This piece holds the two bushes that guide a 100 mm press ram and centres the drive over 20 mm of a frame's 150 H7 through bore. Measured rearward from the mounting face, it passes a 150 bore in a steel block and bears on the floor of that block's 224 rear recess at 150, which has six M8 threads on a 168 circle, two of them level with the axis; behind it, everything stays inside a 196 bore. It holds bushes 112.09 outside at 0 to 75 and 139 to 214, a wiper and rod seal of 112, 8 and 12 long, ahead of them, grease from a 6 mm drilling on top at 83, and a rubber ring 128 x 112 at 214 to 222 that meets the ram's flat 143 mm shoulder, where metal must take 438 kN forward once the rubber is squeezed by a quarter; 150 are needed a year.

The sleeve must keep two bush seats and the frame pilot on one axis, so I turn it from C45 hollow bar and grind all three in one holding. The pilot is 149.93, within f7.

A flange, 186 by 20, sits behind that floor. The end stop therefore pushes it onto its seat, and the six M8 screws only hold it in place. The rubber lies in a recess 6 deep and stands 2 of its 8 mm proud. After that quarter is squeezed, the ram's shoulder meets a steel land: 438 kN over the ring from 129.4 to 143 is 151 MPa, which C45 carries.

Between the bushes the bore narrows to 106. That gives each bush a shoulder and leaves 3 mm round the ram for grease, which enters through a 6 mm hole in line with the block's drilling.

CAD program (CadQuery, mm):

```python
"""Guide sleeve. z runs to the rear from its front end, which lies 20 ahead of the mounting face; y is up."""

import cadquery as cq

CLEARANCE = {"M8": 9}
EDGE = 0.5
HOUSING_X = 236
PILOT_D, PILOT_L, PILOT_PLAY = 150, 20, 0.07
PORT_X = 83
PASSAGE_D = 6  # grease drilling
RING_L = 86
RING_X = HOUSING_X - RING_L
BUSH_D = 112
BUSH_L = 75
GUIDE_FLANGE_D, GUIDE_FLANGE_T, GUIDE_PCD, GUIDE_CORE, GUIDE_END_X = 186, 20, 168, 106, 220
BUFFER_D = 128
BUFFER_SINK = 6
LAND_D = 148
GUIDE_FLANGE_END_X = RING_X + GUIDE_FLANGE_T
GUIDE_STEPS = ([(PILOT_D - PILOT_PLAY, PILOT_L + RING_X), (GUIDE_FLANGE_D, GUIDE_FLANGE_T), (LAND_D, GUIDE_END_X - GUIDE_FLANGE_END_X)],
               [(BUSH_D, PILOT_L + BUSH_L), (GUIDE_CORE, GUIDE_END_X - 2 * BUSH_L - BUFFER_SINK), (BUSH_D, BUSH_L), (BUFFER_D + 0.4, BUFFER_SINK)])


def outline(steps, way, edge=EDGE):
    """Points (diameter, z) along steps outside (way 1) or inside (-1), each outer corner chamfered."""
    points, z = [], 0
    for k, (d, length) in enumerate(steps):
        rises = k == 0 or (d - steps[k - 1][0]) * way > 0
        falls = k == len(steps) - 1 or (d - steps[k + 1][0]) * way > 0
        points += [(d - 2 * edge * way, z), (d, z + edge)] if rises and edge else [(d, z)]
        z += length
        points += [(d, z - edge), (d - 2 * edge * way, z)] if falls and edge else [(d, z)]
    return points


def half_section(outer, inner, edge=EDGE):
    """The half section of a turned piece, as points (radius, z)."""
    points = outline(outer, 1, edge) + outline(inner, -1, edge)[::-1]
    return [(d / 2, z) for d, z in points]


flange_holes = (
    cq.Workplane("XY", origin=(0, 0, PILOT_L + GUIDE_FLANGE_END_X))
    .polarArray(GUIDE_PCD / 2, 0, 360, 6)
    .circle(CLEARANCE["M8"] / 2)
    .extrude(-GUIDE_FLANGE_T)
)
passage = (
    cq.Workplane("XZ", origin=(0, 0, PILOT_L + PORT_X))
    .circle(PASSAGE_D / 2)
    .extrude(-PILOT_D / 2)
)

sleeve = (
    cq.Workplane("XZ")
    .polyline(half_section(*GUIDE_STEPS))
    .close()
    .revolve(360, (0, 0), (0, 1))
    .cut(flange_holes)
    .cut(passage)
)

result = sleeve
```
